- A table over a drone's main board, for GPS receiver, compass and power switch.
- Datum: centre of the board's top face; x left, y rear, z up.
- Stands on four 4 mm spigots at (±17, ±27), tops at z 1.2, cored 1.7 mm. Round each lies a soft washer, 7.6 mm outside and 1.5 thick, to be pressed to 1.2.
- Plugs beneath: up to 8 mm high. Others, 16.5 high, are centred at (±28, ±25).
- GPS: 25 x 25 mm on a 30 x 30 foil, centred at (0, -3), facing the sky.
- Switch board: underside at z 23, screw holes at (±9.5, 20). It takes a thumb's push. Its lead drops to a plug at (-6, 28), fitted from above.
- Compass: 10 x 10 x 1 mm at (9, 38), right rear corner cut 2 mm, square to the airframe.
- Steel kept to small screws. 60,000 a year.

ABS is non-magnetic and transparent to radio, and one moulding places all three devices without adjustment.

The table is 42 x 62 mm and 1.2 thick, with its underside at z 17.7, above the low plugs and inboard of the tall ones. Four hollow legs stand hard on the spigots. Their feet are 6.3 mm across, so they also bear on the washers and set them to 1.2 mm however tight the screws are. The screw heads sink into the legs.

Two ribs run from front to rear between the legs. Two more cross directly under the switch, where the thumb pushes, and two bosses lift its board to z 23. A 24 mm notch, open to the rear edge, lets the switch's lead drop through with its plug.

Beside the notch an arm carries the compass's tray. Its rim leaves 0.1 mm a side and repeats the cut corner, so the module goes in one way only.

The model, in CadQuery:

```python
"""GPS frame. Here z = 0 lies 4.7 mm above the main board's top face; x and y are as in the brief."""

import math
import cadquery as cq

THIN = 1.2
RIB = 0.9
DRAFT = 0.6
BOSS_DRAFT = 1
PILOT_PLAY = 0.1
SCREW = dict(pilot=1.7, clear=2.3, well=4.3, boss=4.2)
WELL_WALL = 1
BOARD_SCREWS = [(x, y) for x in (-17, 17) for y in (-27, 27)]
POST_TOP = -7.5
WASHER_ROOM = 1.2
MAIN_BOARD = (68, 64, 1.6)
BOARD_Z = POST_TOP + WASHER_ROOM
BOARD_TOP = BOARD_Z + MAIN_BOARD[2]
FRAME_FOOT = BOARD_TOP + WASHER_ROOM
FRAME_RIB_H = 4
FRAME_Z, FRAME_SIZE, FRAME_CORNER, FRAME_NOTCH = 13, (42, 62), 4, (24, 7.5)
COMPASS_AT = (9, 38)
COMPASS_BOARD = (10, 10, 1)
COMPASS_KEY = 2
SHELF_ARM_L = 10
BUTTON_Y = 20
BUTTON_Z = 24.6
BUTTON_H = 5.4
SWITCH_BODY, SWITCH_STEM = (6, 3.5), (3.5, 6)  # 6 x 6 x 9.5 tactile switch
SWITCH_BOARD, SWITCH_SCREW_X = (25, 13, 1), 9.5
SWITCH_Z = BUTTON_Z + BUTTON_H - THIN - SWITCH_BODY[1] - SWITCH_STEM[1]


def tan(degrees):
    return math.tan(math.radians(degrees))


def place(shape, points):
    """Copies of a shape at points in plan."""
    return cq.Workplane("XY").pushPoints(points).eachpoint(lambda loc: shape.moved(loc))


def boss(d, start, end, draft=BOSS_DRAFT):
    """A boss or hole along z: diameter d at start, growing by its draft toward end."""
    height = abs(end - start)
    return cq.Solid.makeCone(
        d / 2, d / 2 + height * tan(draft), height, cq.Vector(0, 0, start), cq.Vector(0, 0, end - start)
    )


def pilot(screw, mouth, end):
    """The cored hole in which a screw forms its thread."""
    return boss(screw["pilot"], mouth, end, -BOSS_DRAFT)


def rib(length, width, start, end):
    """A rib along z: length x width at start, growing by its draft up to end."""
    grow = (end - start) * tan(DRAFT)
    return (
        cq.Workplane(cq.Plane((0, 0, end), (1, 0, 0), (0, 0, -1)))
        .rect(length + 2 * grow, width + 2 * grow)
        .extrude(end - start, taper=DRAFT)
        .val()
    )


def plate(length, width, radius):
    """A plate as thick as the table, with rounded corners."""
    return (
        cq.Workplane("XY", origin=(0, 0, FRAME_Z))
        .box(length, width, THIN, centered=(True, True, False))
        .edges("|Z")
        .fillet(radius)
    )


def span(limits):
    """Middle and length of a pair of limits."""
    return (limits[0] + limits[1]) / 2, limits[1] - limits[0]


def compass_outline(play, z):
    """Plan of the compass's board, or of its pocket. One corner is cut, so that it goes in one way only."""
    x, y = COMPASS_BOARD[0] / 2 + play, COMPASS_BOARD[1] / 2 + play
    key = COMPASS_KEY + 2 * play * (1 - tan(22.5))
    return (
        cq.Workplane("XY", origin=(0, 0, z))
        .polyline([(-x, -y), (x, -y), (x, y), (key - x, y), (-x, y - key)])
        .close()
    )


def compass_shelf():
    """A tray whose rim squares the compass to the airframe"""
    floor, rim = FRAME_Z + THIN, FRAME_Z + THIN + COMPASS_BOARD[2]
    shelf = (
        compass_outline(PILOT_PLAY + THIN, FRAME_Z)
        .extrude(rim - FRAME_Z, taper=BOSS_DRAFT)
        .edges("not(<Z or >Z)")
        .fillet(THIN)
        .cut(compass_outline(PILOT_PLAY, floor).extrude(rim - floor))
    )
    mouth = shelf.faces(">Z").val().innerWires()[0]
    return shelf.newObject(mouth.Edges()).chamfer(0.4)


def make_gps_frame():
    """A table over the main board, with a shelf for the compass. Its hollow legs are screwed hard onto the four spigots."""
    top, (arm_x, arm_w) = FRAME_Z + THIN, span((FRAME_NOTCH[0] / 2, FRAME_SIZE[0] / 2))
    frame = plate(*FRAME_SIZE, FRAME_CORNER)
    # carries the shelf, beside the notch
    frame = frame.union(plate(arm_w, 2 * SHELF_ARM_L, FRAME_CORNER).translate((arm_x, FRAME_SIZE[1] / 2, 0)))

    clear = (
        cq.Workplane("XY", origin=(0, 0, FRAME_FOOT))
        .pushPoints(BOARD_SCREWS)
        .circle(SCREW["clear"] / 2)
        .extrude(top - FRAME_FOOT)
    )
    frame = (
        frame.union(place(boss(SCREW["well"] + 2 * WELL_WALL, FRAME_FOOT, FRAME_Z), BOARD_SCREWS))
        .cut(place(boss(SCREW["well"], FRAME_FOOT + THIN, top), BOARD_SCREWS))
        .cut(clear)
    )

    side_rib = rib(RIB, 2 * BOARD_SCREWS[-1][1] - SCREW["well"] - 1, FRAME_Z - FRAME_RIB_H, FRAME_Z)
    frame = frame.union(place(side_rib, [(x, 0) for x, y in BOARD_SCREWS if y > 0]))
    # take the push on the button
    cross_rib = rib(2 * BOARD_SCREWS[-1][0], RIB, FRAME_Z - FRAME_RIB_H + 0.3, FRAME_Z)
    frame = frame.union(place(cross_rib, [(0, BUTTON_Y + s * SCREW["boss"] / 2) for s in (1, -1)]))

    switch_screws = [(s * SWITCH_SCREW_X, BUTTON_Y) for s in (1, -1)]
    frame = frame.union(place(boss(SCREW["boss"], SWITCH_Z - SWITCH_BOARD[2], top), switch_screws)).cut(
        place(pilot(SCREW, SWITCH_Z, FRAME_Z), switch_screws)
    )

    # open to the edge: the switch's lead drops through, and is plugged in from above
    frame = frame.cut(plate(FRAME_NOTCH[0], 2 * FRAME_NOTCH[1], 2).translate((0, FRAME_SIZE[1] / 2, 0)))
    return frame.union(compass_shelf().translate((*COMPASS_AT, 0)))


result = make_gps_frame()
```
